Two clamps on a tile saw, one for the height of the cutting head and one for its tilt, are tightened by hand with wet gloves, and both use this knob, so 8,000 are needed a year. It turns a standard M8 hexagon bolt (head 13 mm across flats, 5.3 mm high), 30 mm long at one clamp and 70 mm at the other, over a 1.6 mm washer on the clamped face. At the height clamp a fixed 20 mm shaft stands 40 mm from the bolt's axis and rises 27 mm above that face, and the knob must turn fully past it; allow 5 N m of hand torque, water and stone slurry.

Gloved hands need arms to push on, so the knob has three, reaching 48 mm. At that reach 5 N m takes about 100 N.

Arms this long pass over the neighbouring shaft, so they stand on a hub 24 mm high. With the washer and a 4 mm thin nut below the hub, their undersides are 29.6 mm above the clamped face, 2.6 mm clear of the shaft.

The bolt drops in from the top into a hexagonal socket and rests on a 3.5 mm floor. The thin nut below draws its head down. It is set on the bolt with thread lock; otherwise it could stay behind on the washer when the knob is turned back, and play in its thread would let the clamping force reach the plastic. This suits both bolt lengths and needs no moulded-in metal. The clamping force goes from the bolt's thread through the nut to the washer, so the plastic carries the torque but not this force.

The knob is injection moulded in glass-filled PA6, which is stiff and does not rust. The arms are 16 mm high and hollow from below, with 2.5 mm walls to avoid sinks, and have 2 degrees of draft. The top edges are rounded to 2 mm for the hand.

The model, in CadQuery:

```python
"""Large knob. z = 0 is the hub's lower face, which lies on the nut, 5.6 mm above the clamped face."""

import math
import cadquery as cq

SKIN = 2.5
KNOB_FLOOR = 3.5
BIG_KNOB = (48, 24, 16)


def polar(r, angle, about=(0, 0)):
    return about[0] + r * math.cos(math.radians(angle)), about[1] + r * math.sin(math.radians(angle))


def fall(degrees):
    return math.tan(math.radians(degrees))


def knob_plan(reach, z):
    tip, waist = 0.115 * reach + 3, 0.09 * reach + 9.5
    corners = []
    for a in (90, 210, 330):
        corners += [polar(tip, a - 90, polar(reach, a)), polar(tip, a + 90, polar(reach, a)), polar(waist, a + 60)]
    plan = cq.Wire.makePolygon([cq.Vector(x, y, z) for x, y in corners], close=True)
    # round the three tips, then the three waists between them
    plan = plan.fillet2D(0.6 * tip, [v for v in plan.Vertices() if math.hypot(v.X, v.Y) > waist + 1])
    return plan.fillet2D(0.4 * reach, [v for v in plan.Vertices() if math.hypot(v.X, v.Y) < waist + 1])


size = BIG_KNOB

reach, hub, height = size
top = hub + height
plan = knob_plan(reach, hub)

# the post and the socket narrow downward from the top
downward = cq.Plane(origin=(0, 0, top), xDir=(1, 0, 0), normal=(0, 0, -1))
post = cq.Workplane(downward).circle(22 / 2).extrude(top, taper=1)
across = 13.2 + 2 * (top - KNOB_FLOOR) * fall(0.5)
socket = cq.Workplane(downward).polygon(6, 2 * across / math.sqrt(3)).extrude(top - KNOB_FLOOR, taper=0.5)

room = (
    cq.Workplane("XY")
    .newObject(plan.offset2D(-SKIN, "intersection"))
    .toPending()
    .extrude(height - SKIN, taper=1)
)

piece = (
    cq.Workplane("XY")
    .newObject([plan])
    .toPending()
    .extrude(height, taper=2)
    .faces(">Z")
    .edges()
    .fillet(2)
    .cut(room)
    .union(post)
    .cut(socket)
    .cut(cq.Workplane("XY").circle(8.4 / 2).extrude(KNOB_FLOOR))
)

result = piece
```
